A wall-hung electricity meter needs the back half of its IP54, double-insulated case, 200,000 a year. In mm from the centre line, the line of two 5 mm wall screws at x ±60, and the wall: a 36 x 24 steel hanger lies at y 143, its front at z 3.9, and hooks over a third 5 mm screw, whose head needs room up to z 8; the main board's back is at z 46.4, on screws at (-57.5,32), (25,21), (57.5,77), (-57.5,103) and (44,114); the relay is at z 14.5, on screws at (-8,72.5) and (30.5,109); the radio's tray slides down at z 38. Two 136 wide covers close it at z 36, from y 10 to 164, parting at y 125, on a gasket 1 wide and 2.35 high, with screws at (±60,18), (±60,117.5) and (±60,138); a 101 wide terminal block, bedded in neutral-curing alkoxy silicone sealant (oxime kinds can crack polycarbonate), fills the lower wall, and neutral copper at z 16 to 18.5 ends at y 25.7, 6.3 below live copper.

The base has to insulate, hold the parts in place and seal against two covers that come off separately. Flame-retardant polycarbonate needs no earth, and at 200,000 a year injection moulding forms every seat in one piece.

The rim is 3.5 mm wide, so a 1.6 mm gasket groove leaves 0.95 mm on each side. A second wall carries the groove across below the radio's bay: with that cover off, the gasket round the mains part stays squeezed. The 5.5 mm wall holes lie in an apron 10 mm below the rim, where they do not pierce the sealed room.

The hanger's seat is sunk from behind and its screw holes are blind, which keeps its metal apart from the inside. A 2 mm rib stands between neutral and live copper and rises 6.5 mm above them. The floor is 2.8 mm thick. Towers and board posts are hollow from behind, the posts with 1.4 mm walls, to avoid sink marks.

CAD program (FreeCAD, mm):

```python
"""Base. X runs to the right, Z out from the wall, and Y up it from 49 mm below the line of the two lower wall screws."""

import math

import FreeCAD as App
import Part
from FreeCAD import Vector

HALF, LOW, SPLIT, SHOULDER, TOP = 68, 59, 174, 207, 213
BACK = 1.2
FLOOR = 4
SEAM = 36
WALL, RIM, DRAFT, RIB_DRAFT, PLAY = 2.5, 3.5, 1, 0.5, 0.2
SHUT_DRAFT, COVE = 3, 1.25  # the lean of edges at which a mould's halves pass each other; the radius between floor and wall
SEAL_LINE = 1.75
GROOVE_W = 1.6
GROOVE_DEEP = 3
CASE_SCREWS = [(-60, 67), (60, 67)]  # driven from behind
WALL_HOLES, WALL_HOLE_D = [(-60, 49), (60, 49)], 5.5  # three-point fixing in the manner of DIN 43857, for 5 mm screws
WALL_PAD, WALL_PAD_Z = (10.6, 12), 5.5
HANGER_Y = 192
HANGER_Z = 3.9
HANGER_W = 36
HANGER_H = 24
HANGER_HOLES = [(-13, 0), (13, 0)]
PILOT_D, BOSS_D, CLEAR_D, POST_D, POST_BORE = 2.4, 6, 3.2, 8.8, 6  # for 2.9 tapping screws
COVER_SEALS = [(-60, 166.5), (60, 166.5)]
MODULE_SEALS = [(-60, 187), (60, 187)]
WELL_Z = 54.5
SEAL_GRIP = 8
INSERT_D = 4
INSERT_BOSS_D = 8.4
INSERT_Z = WELL_Z - SEAL_GRIP
POLE_PITCH = 26
POLES = [POLE_PITCH * (i - 1.5) for i in range(4)]
BLOCK_HALF = 50.5
BLOCK_LOW = 27
BLOCK_KEY = (53, 41, 54.5)
BAR_Z = 16
BAR_W = 12
BAR_START = LOW + RIM + PLAY
LINK_END, BARRIER, BARRIER_TOP = BAR_START + BAR_W, (40, 2), 25
RELAY_H = 12
RELAY_WALL = 1.5
PIVOT = (18.5, 124.5, BAR_Z + RELAY_H)
RELAY_EARS = [(-26.5, -3), (12, 33.5)]
BOARD_Z = 46.4
BOARD_HIGH = 170.5
POSTS = [(-57.5, 81), (25, 70), (57.5, 126), (-57.5, 152), (44, 163)]
TRAY_Z = 38
GUIDE_X = 30


def narrowing(start, end, draft):
    return abs(end - start) * math.tan(math.radians(draft))


def prism(outline, start, end, draft=0):
    """Runs from start to end; outline(z, inset) draws its section, and draft narrows it on the way."""
    if not draft:
        return Part.Face(outline(start, 0)).extrude(Vector(0, 0, end - start))
    return Part.makeLoft([outline(start, 0), outline(end, narrowing(start, end, draft))], True, True)


def on_arc(z, x, y, r, angle):
    a = math.radians(angle)
    return Vector(x + r * math.cos(a), y + r * math.sin(a), z)


def loop(z, *arcs):
    """A closed wire of arcs (x, y, radius, start, end) joined by straight lines; radius 0 gives a sharp corner."""
    edges = []
    for arc, following in zip(arcs, arcs[1:] + arcs[:1]):
        x, y, r, start, end = arc
        if r:
            edges.append(Part.makeCircle(r, Vector(x, y, z), Vector(0, 0, 1), start, end))
        p, q = on_arc(z, x, y, r, end), on_arc(z, *following[:4])
        if p.distanceToPoint(q) > 1e-6:
            edges.append(Part.makeLine(p, q))
    return Part.Wire(edges)


def discs(d, places, start, end, draft=0):
    r, height, direction = d / 2, abs(end - start), Vector(0, 0, 1 if end > start else -1)
    if draft:
        tip = r - narrowing(start, end, draft)
        return [Part.makeCone(r, tip, height, Vector(x, y, start), direction) for x, y in places]
    return [Part.makeCylinder(r, height, Vector(x, y, start), direction) for x, y in places]


def plates(size, places, start, end, draft=0, r=0, grow=0):
    w, h = (s + 2 * grow for s in size)
    solids = []
    for x, y in places:
        def outline(z, inset):
            c = r - inset if r else 0
            a, b = w / 2 - inset - c, h / 2 - inset - c
            return loop(
                z,
                (x + a, y - b, c, 270, 360),
                (x + a, y + b, c, 0, 90),
                (x - a, y + b, c, 90, 180),
                (x - a, y - b, c, 180, 270),
            )

        solids.append(prism(outline, start, end, draft))
    return solids


def mirrored(*half):
    return [*half, *[(-x, *rest) for x, *rest in reversed(half)]]


def span(half, y0, y1, start, end, draft=0):
    return plates((2 * half, y1 - y0), [(0, (y0 + y1) / 2)], start, end, draft)


def pair(x0, x1, y0, y1, start, end, draft=0, r=0):
    return plates((x1 - x0, y1 - y0), mirrored(((x0 + x1) / 2, (y0 + y1) / 2)), start, end, draft, r)


def case(start, end, draft=0, inset=0, low=LOW, r=0):
    """The case's outline with a bowed top; r rounds all corners, otherwise only the upper ones are round."""
    half, rise = HALF - inset, TOP - SHOULDER
    bow = (half**2 + rise**2) / (2 * rise)
    centre = TOP - inset - bow
    upper = r or max(3 - inset, 0.5)

    def outline(z, lean):
        x, y = half - lean, low + inset + lean
        c, u, big = r - lean if r else 0, upper - lean, bow - lean
        ux = x - u
        uy = centre + math.sqrt((big - u) ** 2 - ux**2)
        a = math.degrees(math.atan2(uy - centre, ux))
        return loop(
            z,
            (x - c, y + c, c, 270, 360),
            (ux, uy, u, 0, a),
            (0, centre, big, a, 180 - a),
            (-ux, uy, u, 180 - a, 180),
            (c - x, y + c, c, 180, 270),
        )

    return prism(outline, start, end, draft)


def seal_band(width, start, end):
    """Runs round the rim and across the wall under the module bay."""
    ring = case(start, end, inset=SEAL_LINE - width / 2).cut(case(start, end, inset=SEAL_LINE + width / 2))
    return [ring, *plates((2 * (HALF - SEAL_LINE), width), [(0, SPLIT - SEAL_LINE)], start, end)]


def from_pivot(places):
    return [(PIVOT[0] + x, PIVOT[1] + y) for x, y in places]


def screw_bosses(body, root, top, places):
    body = body.fuse(discs(BOSS_D + abs(top - root) / 30, places, root, top, DRAFT)).removeSplitter()
    return body.cut(discs(PILOT_D, places, top, root, RIB_DRAFT))


def apron(start, end):
    corners = mirrored((HALF - 9, BLOCK_LOW), (HALF - 3, BLOCK_LOW + 7), (HALF - 3, LOW))
    points = [Vector(x, y, start) for x, y in corners]
    return Part.Face(Part.makePolygon(points + points[:1])).extrude(Vector(0, 0, end - start))


towers = [(180, 194), (159.5, SPLIT - 1.7), (LOW + 1.7, 73.5)]  # hollow, under the cover screws
hanger_screws = [(x, HANGER_Y) for x, _ in HANGER_HOLES]
key_x, key_low, key_high = BLOCK_KEY

base = case(
    SEAM, BACK, DRAFT,
    low=LOW - (SEAM - FLOOR) * sum(math.tan(math.radians(a)) for a in (DRAFT, SHUT_DRAFT)),
)
base = base.cut(span(HALF + 3, BLOCK_LOW, LOW, SEAM, BACK, SHUT_DRAFT))
base = base.cut(span(HALF - RIM, BLOCK_LOW, LOW, SEAM, BACK, RIB_DRAFT))

# two rooms with a wall between them, rounded along the floor
foot = narrowing(FLOOR, SEAM, RIB_DRAFT)
rooms = case(SEAM, FLOOR, RIB_DRAFT, inset=RIM, r=2).cut(
    span(HALF, SPLIT - RIM - foot, SPLIT + foot, FLOOR, SEAM, RIB_DRAFT)
)
for room in rooms.Solids:
    floor_edges = [e for e in room.Edges if all(abs(v.Z - FLOOR) < 0.01 for v in e.Vertexes)]
    base = base.cut(room.makeFillet(COVE, floor_edges))

# apron with the lower wall holes, feet, and cheeks that key the terminal block
base = base.fuse([
    apron(FLOOR, BACK),
    apron(BACK, 0).cut(span(BLOCK_HALF - 1, BLOCK_LOW, LOW, BACK, 0)),
    *pair(36, 48, 198, 204, BACK, 0, r=2),
    *pair(HALF - 2.8, HALF - 0.8, LOW + 0.5, LOW + 8, BACK, 0, r=0.8),
]).removeSplitter()
base = base.fuse([
    *plates(WALL_PAD, mirrored((WALL_HOLES[1][0] - 0.7, WALL_HOLES[1][1])), FLOOR, WALL_PAD_Z, DRAFT, r=1),
    *pair(BLOCK_HALF - 1, key_x + 1.6, key_low - 3, LOW + 1, FLOOR, 28, RIB_DRAFT),
    *pair(BLOCK_HALF - 1, key_x + 0.5, key_high + 0.5, LOW + 1, FLOOR, SEAM - 1.5, RIB_DRAFT),
]).removeSplitter()
base = base.cut([
    *span(BLOCK_HALF + PLAY, BLOCK_LOW, LOW + 2 * RIM, SEAM, FLOOR, RIB_DRAFT),
    *span(key_x + PLAY, key_low - PLAY, key_high + PLAY, SEAM, FLOOR, RIB_DRAFT),
])
base = base.cut(discs(WALL_HOLE_D, WALL_HOLES, WALL_PAD_Z, 0, RIB_DRAFT)).removeSplitter()

# towers, posts for board and relay, guide ribs for the module
solids = discs(POST_D, POSTS, FLOOR, SEAM, DRAFT)
hollows = discs(POST_BORE, POSTS, BACK, SEAM - WALL, DRAFT)
for y0, y1 in towers:
    solids += pair(HALF - 15, HALF - 1.5, y0, y1, FLOOR, SEAM, DRAFT, r=2)
    hollows += pair(HALF - 13, HALF - 3, y0 + 2, y1 - 2, BACK, SEAM - WALL, DRAFT, r=1.5)
base = base.fuse(solids).removeSplitter()
base = base.cut(hollows)
base = base.fuse([
    *discs(INSERT_BOSS_D, COVER_SEALS + MODULE_SEALS, SEAM, INSERT_Z, DRAFT),
    *discs(POST_D + 0.6, CASE_SCREWS, SEAM, INSERT_Z, DRAFT),
]).removeSplitter()
base = base.cut(discs(INSERT_D, COVER_SEALS + MODULE_SEALS, INSERT_Z, SEAM + 2))
base = base.cut(discs(POST_BORE + 0.6, CASE_SCREWS, SEAM - WALL, INSERT_Z - WALL, DRAFT))
base = base.cut(discs(CLEAR_D, CASE_SCREWS, INSERT_Z, SEAM))
base = screw_bosses(base, SEAM, BOARD_Z, POSTS)
base = screw_bosses(base, FLOOR, BAR_Z - RELAY_WALL, from_pivot(RELAY_EARS))
base = base.fuse([
    *pair(GUIDE_X - 1, GUIDE_X + 1, SPLIT + 6, SHOULDER - 5, FLOOR, TRAY_Z, RIB_DRAFT),
    *pair(GUIDE_X - 0.8, GUIDE_X + 0.8, SPLIT - 1, TOP - 3, FLOOR, SEAM - 4, RIB_DRAFT),
    # under the board at the module's socket
    *pair(15, 17.2, BOARD_HIGH - 5, BOARD_HIGH + 0.7, FLOOR, BOARD_Z, RIB_DRAFT),
]).removeSplitter()

# barrier between neutral link and live bars; it stops the link against the cables' thrust
base = base.fuse([
    *plates(BARRIER, [(0, LINK_END + BARRIER[1] / 2)], FLOOR, BARRIER_TOP, RIB_DRAFT),
    *plates((1.6, 10), [(x, LINK_END - 4) for x in (POLES[1], 0, POLES[2])], FLOOR, BAR_Z - PLAY, RIB_DRAFT),
]).removeSplitter()

# seat of the hanger, and room for the wall screw's head
recesses = [((HANGER_W, HANGER_H), HANGER_Z), ((12, 21), 8)]
for size, depth in recesses:
    base = base.fuse(plates(size, [(0, HANGER_Y)], FLOOR, depth + WALL, DRAFT, r=4, grow=WALL)).removeSplitter()
base = base.fuse(discs(BOSS_D + PLAY, hanger_screws, HANGER_Z + WALL, 14.5, DRAFT)).removeSplitter()
for size, depth in recesses:
    base = base.cut(plates(size, [(0, HANGER_Y)], BACK, depth, DRAFT, r=2, grow=PLAY))
base = base.cut(discs(PILOT_D, hanger_screws, HANGER_Z, 13, RIB_DRAFT))
base = base.cut(seal_band(GROOVE_W, SEAM, SEAM - GROOVE_DEEP))

result = base.removeSplitter()
Part.show(result)
```
